Under the flat deck of a spraying drone, this fitting holds the top of a landing leg, a 22 mm tube whose axis leans outward 18° from the vertical. From the point where that axis meets the deck's underside, M4 screws come down through the deck at 9 mm outboard and at 4 mm inboard, 8 mm to each side; the tube ends 17 mm down the axis, and an M5 bolt crosses it at 37 mm, square to the plane of the lean. A 3 g landing brings about 230 N upward and 100 N sideways, chemicals splash it, and 800 are needed a year.

A round fitting on the leg's axis can be turned almost complete, with one milled face at 18° to meet the deck. I take 6061, anodised.

The tube sits 31 mm deep in a 22.1 mm bore, which leaves room to slide it in. The outside is 26 mm there, a wall of about 2 mm. The cross hole is 5.2 mm, close on the M5 bolt so that it also locates the leg, and 11 mm from the mouth.

The head grows to 30 mm, which keeps nearly 3 mm of metal outside the two inboard threads where they end. The threads are 8 mm deep, square to the deck. The deepest drilling still ends more than 4 mm above the bore's floor, so no thread opens into the tube.

CAD program (FreeCAD, mm):

```python
"""Leg socket; z runs up the leg's axis, with 0 where it meets the deck's underside, and x points outboard."""

import FreeCAD as App
import Part
from FreeCAD import Vector

PITCH = {3: 0.5, 4: 0.7, 5: 0.8, 6: 1.0}  # ISO metric coarse
BOLT_FIT = {4: 4.2, 5: 5.2}  # cross bolts that also locate
LEAD = 0.5  # lead-in chamfer of bores and spigots
BOND = 0.1  # play of the tube in its bore, on the diameter
SCREW_DEPTH = 8  # thread for the deck's screws
LEG_LEAN = 18
LEG_D = 22
FITTING_D = 26  # outside, round the tube
SOCKET_D, SOCKET_RISE, SOCKET_HEAD, SOCKET_FLOOR, SOCKET_L, SOCKET_BOLT = 30, 5.5, 14, 17, 48, 37
SOCKET_SCREWS = [(9, 0), (-4, 8), (-4, -8)]
Y, Z = Vector(0, 1, 0), Vector(0, 0, 1)


def half_section(steps):
    """The face of a turned piece from steps (along, diameter)."""
    points = [Vector(d / 2, 0, a) for a, d in steps]
    return Part.Face(Part.makePolygon(points + points[:1]))


def rod(start, way, d, length):
    return Part.makeCylinder(d / 2, length, start, way)


def cross_hole(middle, way, d, length=60):
    return rod(middle - way * (length / 2), way, d, length)


def tapped(start, way, m, depth):
    """A blind thread, drilled three pitches deeper."""
    thread = rod(start, way, m, depth)
    drill = rod(start, way, m - PITCH[m], depth + 3 * PITCH[m])
    return thread.fuse(drill)


LEG_SEAT = LEG_D + BOND
SOCKET_STEPS = [(-SOCKET_L + LEAD, LEG_SEAT), (-SOCKET_L, LEG_SEAT + 2 * LEAD),
                (-SOCKET_L, FITTING_D - 2 * LEAD), (-SOCKET_L + LEAD, FITTING_D),
                (-SOCKET_HEAD - 8, FITTING_D), (-SOCKET_HEAD, SOCKET_D), (SOCKET_RISE, SOCKET_D),
                (SOCKET_RISE, 0), (-SOCKET_FLOOR, 0), (-SOCKET_FLOOR, LEG_SEAT)]
SOCKET_FACE = App.Placement(Vector(0, 0, 0), App.Rotation(Y, LEG_LEAN))  # lies against the deck's underside

socket = half_section(SOCKET_STEPS).revolve(Vector(0, 0, 0), Z, 360)
above = Part.makeBox(80, 80, 40, Vector(-40, -40, 0))
socket = socket.cut(above.transformed(SOCKET_FACE.toMatrix()))
down = SOCKET_FACE.Rotation.multVec(Vector(0, 0, -1))
for x, y in SOCKET_SCREWS:
    socket = socket.cut(tapped(SOCKET_FACE.multVec(Vector(x, y, 0)), down, 4, SCREW_DEPTH))
socket = socket.cut(cross_hole(Vector(0, 0, -SOCKET_BOLT), Y, BOLT_FIT[5]))

result = socket.removeSplitter()
Part.show(result)
```
